Each pole of a fuel cell stack needs a conductor from its busbar, out through the housing wall and down to a cable stud. Two per stack, 2,000 a year. Origin: the corner where the busbar's top face, extended outward, meets the stud's upright seat; millimetres.
- Busbar joint: level, 145 inward, on a busbar 50 wide, with two M6 screws 26 apart in line with the conductor.
- Stud M10, pointing outward, 72.3 below the origin. A cable lug is clamped on top.
- The wall's outer face is 7 inward. A rubber bushing insulates the conductor there: slot 32 x 4.76, outer lip 2 thick. The conductor is pushed through it, and should keep it from creeping out.
- 380 A continuous, about 2.5 A/mm².

The bushing's slot sets the section: 32 x 4.76 is 152 mm², so 380 A runs at 2.5 A/mm², and at most 3.7 beside the stud hole. Copper ETP keeps the loss to about 4 W a bar. It is a flat strip with one square bend, so I laser cut it, bend it, tumble it and tin it for the joints.

The level leg is 170 long and covers the busbar's full 50 mm width, with two 6.6 holes in line. The upright leg is 88 long, with a 10.5 hole for the stud.

The inside bend radius is 5, for two reasons. Copper this thick takes it without cracking, and the curve starts 5 inward of the stud's seat, exactly where the bushing's 2 mm lip ends. The bend therefore stands against the lip and keeps the bushing in the wall.

The corners at both ends are rounded by 5, so that the inner end slips through the rubber without cutting it.

The model, in build123d:

```python
"""Terminal bar. From a busbar out through the wall and down to its stud. The inside of the bend is the origin."""

import math
from build123d import *

CLEARANCE = {3: 3.2, 4: 4.5, 5: 5.5, 6: 6.6, 8: 9, 10: 10.5}
COLLECTOR_T = 2.28
BUS_Y, BUS_W, BUS_T = 95, 50, 3.04
TAB_Z = 179
BUS_Z = TAB_Z + COLLECTOR_T
LAP_PITCH = 26
BAR_W, BAR_T, BAR_R, BAR_Y = 32, 4.76, 5, 240
BAR_Z = BUS_Z + BUS_T
STUD_Z = 112
UP = (Align.CENTER, Align.CENTER, Align.MIN)
DOWN = (Align.CENTER, Align.CENTER, Align.MAX)


def across_back(x, y=0, z=0):
    """A plane square to x, facing -x, with its own x along -y."""
    return Plane((x, y, z), x_dir=(0, -1, 0), z_dir=(-1, 0, 0))


def on_side(x, y, z):
    """On the side of the case where y lies, facing out."""
    side = math.copysign(1, y)
    return Plane((x, y, z), x_dir=(-side, 0, 0), z_dir=(0, side, 0))


def bent_strip(first, second, thickness, radius):
    """The side view of a square bend: its inside corner is the origin, and its legs run along +x and -y."""
    with BuildSketch(mode=Mode.PRIVATE) as side:
        Polygon((0, 0), (first, 0), (first, thickness), (-thickness, thickness), (-thickness, -second), (0, -second), align=None)
        fillet(side.vertices().sort_by_distance((0, 0, 0))[0], radius)
        fillet(side.vertices().sort_by_distance((-thickness, thickness, 0))[0], radius + thickness)
    return side.sketch


reach, drop = BAR_Y - BUS_Y, BAR_Z - STUD_Z
with BuildPart() as bar:
    extrude(across_back(0) * bent_strip(reach + BUS_W / 2, drop + BAR_W / 2, BAR_T, BAR_R), amount=BAR_W / 2, both=True)
    # Round corners lead it through its bushing
    fillet(bar.edges().filter_by(Axis.Z).group_by(Axis.Y)[0] + bar.edges().filter_by(Axis.Y).group_by(Axis.Z)[0], BAR_R)
    with Locations((0, -reach, 0)), GridLocations(0, LAP_PITCH, 1, 2):
        Cylinder(CLEARANCE[6] / 2, BAR_T, align=UP, mode=Mode.SUBTRACT)
    with Locations(on_side(0, BAR_T, -drop)):
        Cylinder(CLEARANCE[10] / 2, BAR_T, align=DOWN, mode=Mode.SUBTRACT)

result = bar.part
```
